A pump shaft sticks out on both sides, and only one end is driven. Design the guard for the idle end, which turns at 1,725 rpm in a damp cabinet where people reach in. From the bearing cover's outer face, the shaft extends 48.5 mm, the first 12.5 mm of it 25 mm thick and the rest 20 mm, and a round hub 41 mm wide stands 3.5 mm high about it. Four M8 screws hold the cover, on a square of 55 mm centred on the shaft, with washers 16 mm wide; the guard may share them. The cover's outer face is 73.7 mm square, its sides parallel to the screws' square and its corners cut off 7 mm. It carries no load beyond a knock or a hand leaning on it. Yearly need: 8,000.

The guard has to clear a turning shaft and a fixed hub, and look decent when wet. A closed cone does this in one piece, and the cone itself has no edges to catch a sleeve. It is deep drawn from 0.91 mm DC01 steel in several draws, trimmed and chrome plated against the damp.

Inside, the cone narrows from 43 mm at the root to 25 mm at the tip, which gives the drawing punch its taper. It is 53.1 mm deep, so 4.6 mm stays free beyond the shaft's end and about 3 mm around it. Generous radii at root and tip help the metal flow.

Two ears reach opposite cover screws, which lie 77.8 mm apart on the diagonal, so the guard needs no fasteners of its own. Their slots are 8.6 mm wide and open outward, which takes up error in the ears' length. They are pierced last, after drawing has finished moving the metal.

The flange, ears included, is trimmed to lie inside the cover's outline. Beside each ear it reaches 36.4 mm from the shaft's axis, 0.4 mm short of the cover's side. An outline 2 mm larger all round would overhang the sides there by up to 1.6 mm, and that thin edge could catch a sleeve or scratch a hand.

CAD program (FreeCAD, mm):

```python
"""Shaft protector."""

import FreeCAD as App
import Part
from FreeCAD import Vector
from math import atan2, cos, sin, sqrt, tan

COVER_BOLT = 27.5
CONE_T, CONE_H, CONE_ROOT, CONE_TIP, EAR, EAR_W, FLANGE_W, EAR_SLOT = 0.91, 54, 21.5, 12.5, 44, 6.8, 28.5, 8.6  # ears and flange stay inside the cover's sides


def cone(skin):
    """The protector's inside, or the face that lies skin outside it, filled down to below the flange."""
    slope = atan2(CONE_H - CONE_T, CONE_ROOT - CONE_TIP)
    shift = skin * tan(slope / 2)
    top = CONE_H - CONE_T + skin
    root, tip = Vector(CONE_ROOT + shift, 0, skin), Vector(CONE_TIP + shift, 0, top)
    up = Vector(-cos(slope), 0, sin(slope))
    middle = Vector(sin(slope / 2), 0, cos(slope / 2))

    root_r = 4.5 - skin
    root_trim = root_r * tan(slope / 2)
    root_start = root + Vector(root_trim, 0, 0)
    root_end = root + up * root_trim
    root_mid = root_start + Vector(0, 0, root_r) - middle * root_r

    tip_r = 3.5 + skin
    tip_trim = tip_r * tan(slope / 2)
    tip_start = tip - up * tip_trim
    tip_end = tip - Vector(tip_trim, 0, 0)
    tip_mid = tip_end - Vector(0, 0, tip_r) + middle * tip_r

    profile = Part.Wire(
        [
            Part.makeLine(Vector(0, 0, -5), Vector(EAR + 20, 0, -5)),
            Part.makeLine(Vector(EAR + 20, 0, -5), Vector(EAR + 20, 0, skin)),
            Part.makeLine(Vector(EAR + 20, 0, skin), root_start),
            Part.Arc(root_start, root_mid, root_end).toShape(),
            Part.makeLine(root_end, tip_start),
            Part.Arc(tip_start, tip_mid, tip_end).toShape(),
            Part.makeLine(tip_end, Vector(0, 0, top)),
            Part.makeLine(Vector(0, 0, top), Vector(0, 0, -5)),
        ]
    )
    return Part.Face(profile).revolve(Vector(0, 0, 0), Vector(0, 0, 1), 360)


slot_x = COVER_BOLT * sqrt(2)
slot = Part.makeCylinder(EAR_SLOT / 2, CONE_H, Vector(slot_x, 0, 0)).fuse(
    Part.makeBox(2 * (EAR - slot_x), EAR_SLOT, CONE_H, Vector(slot_x, -EAR_SLOT / 2, 0))
)
slots = [slot, slot.mirror(Vector(0, 0, 0), Vector(1, 0, 0))]

outline = Part.Wire(
    [
        Part.Arc(Vector(-EAR, -EAR_W, 0), Vector(0, -FLANGE_W, 0), Vector(EAR, -EAR_W, 0)).toShape(),
        Part.makeLine(Vector(EAR, -EAR_W, 0), Vector(EAR, EAR_W, 0)),
        Part.Arc(Vector(EAR, EAR_W, 0), Vector(0, FLANGE_W, 0), Vector(-EAR, EAR_W, 0)).toShape(),
        Part.makeLine(Vector(-EAR, EAR_W, 0), Vector(-EAR, -EAR_W, 0)),
    ]
)

result = (
    Part.Face(outline)
    .extrude(Vector(0, 0, CONE_H))
    .cut(slots)
    .common(cone(CONE_T))
    .cut(cone(0))
    .removeSplitter()
)
Part.show(result)
```
